- Fixed iron core of a proportional gas valve; also closes the top of its pressure tube.
- Datum: the tube's top edge; up is positive. The tube is 316L, 12 mm outside, 10.8 mm inside.
- The plunger's tip, 8.4 mm across and 2 mm long, ends at -4 mm when shut and -3.5 mm when open. A 0.6 mm stop shim lies above it.
- Over this lift the springs rise from 3.7 to 5.9 N. The pull must not rise faster.
- A coil with a 12.2 mm bore slides over the part. A 12 x 1 circlip holds it, with its lower face at +36.8 mm and a 25 N washer under it.
- A sealed 3.9 mm pin and an M4 screw adjust the closing spring through the middle.
- 10 bar inside; no beam welding available.
- 2,000 a year.

With a flat face the magnetic gap would close from 1.1 to 0.6 mm, and the pull would more than double while the springs rise only 1.6 times. The plunger would snap open. So the face is a cup, 9 mm wide and 1.3 mm deep, which the tip already enters by 0.2 mm when shut. The shim lies in it too.

The material is magnetic stainless 430, turned. A 10.75 mm spigot, 4.2 mm long, enters the tube with 0.025 mm all round for furnace brazing. At 10 bar the gas pushes with 92 N on 142 mm² of joint, about 0.65 MPa.

Above the tube the pole is 12 mm across, so the coil slides over both. The standard circlip groove has 1.5 mm of metal beyond the ring. The 4 mm bore has a 0.3 mm lead-in for the pin's O-ring at the gas end and 7 mm of M4 thread at the top.

The part in build123d (millimetres):

```python
"""Pole. z points up, and z = 0 lies 39 mm below the tube's top edge."""

from build123d import *

EDGE = 0.3
LEDGE_Z = 6
LEAF_T = 0.1
SPACER_L = 10
UPPER_LEAF_Z = LEDGE_Z + LEAF_T + SPACER_L
TUBE_Z = UPPER_LEAF_Z + LEAF_T
TUBE_TOP = 39
TUBE_D = 12
TUBE_BORE = 10.8
TUBE_FOOT = 4.5
FLUX_Z = TUBE_Z + TUBE_FOOT
FLUX_T = 4
LIFT = 0.5
PLUNGER_TOP = 35
CUP_D = 9
ENTRY = 0.2
SHIM_T = 0.6
POLE_Z = PLUNGER_TOP - ENTRY
CUP_DEEP = ENTRY + LIFT + SHIM_T
SPIGOT_D = TUBE_BORE - 0.05
SET_D = 4
COIL_L = 44
YOKE_T = 2.5
WAVE_H = 0.8
BACKING_T = 0.5
YOKE_Z, YOKE_H = FLUX_Z + FLUX_T, COIL_L + WAVE_H + 2 * YOKE_T
CLIP_Z = YOKE_Z + YOKE_H + WAVE_H + BACKING_T
CLIP_T, CLIP_GROOVE_D, CLIP_GROOVE_W, CLIP_LAND = 1, 11.5, 1.1, 1.5  # DIN 471, 12 x 1
POLE_TOP = CLIP_Z + CLIP_T + CLIP_LAND
CUT = Mode.SUBTRACT


def turned(*profile):
    """A solid of revolution about z, from (diameter, z) corners."""
    with BuildPart() as piece:
        with BuildSketch(Plane.XZ):
            Polygon(*[(d / 2, z) for d, z in profile], align=None)
        revolve(axis=Axis.Z)
    return piece.part


def ring(outside, bore, height):
    return turned((bore, 0), (outside, 0), (outside, height), (bore, height))


floor = POLE_Z + CUP_DEEP
with BuildPart() as pole:
    add(turned((SET_D, floor + EDGE), (SET_D + 2 * EDGE, floor), (CUP_D, floor), (CUP_D, POLE_Z), (SPIGOT_D, POLE_Z),
               (SPIGOT_D, TUBE_TOP), (TUBE_D, TUBE_TOP), (TUBE_D, POLE_TOP - EDGE), (TUBE_D - 2 * EDGE, POLE_TOP), (SET_D, POLE_TOP)))
    with Locations((0, 0, CLIP_Z + CLIP_T - CLIP_GROOVE_W)):
        add(ring(TUBE_D, CLIP_GROOVE_D, CLIP_GROOVE_W), mode=CUT)

result = pole.part
```
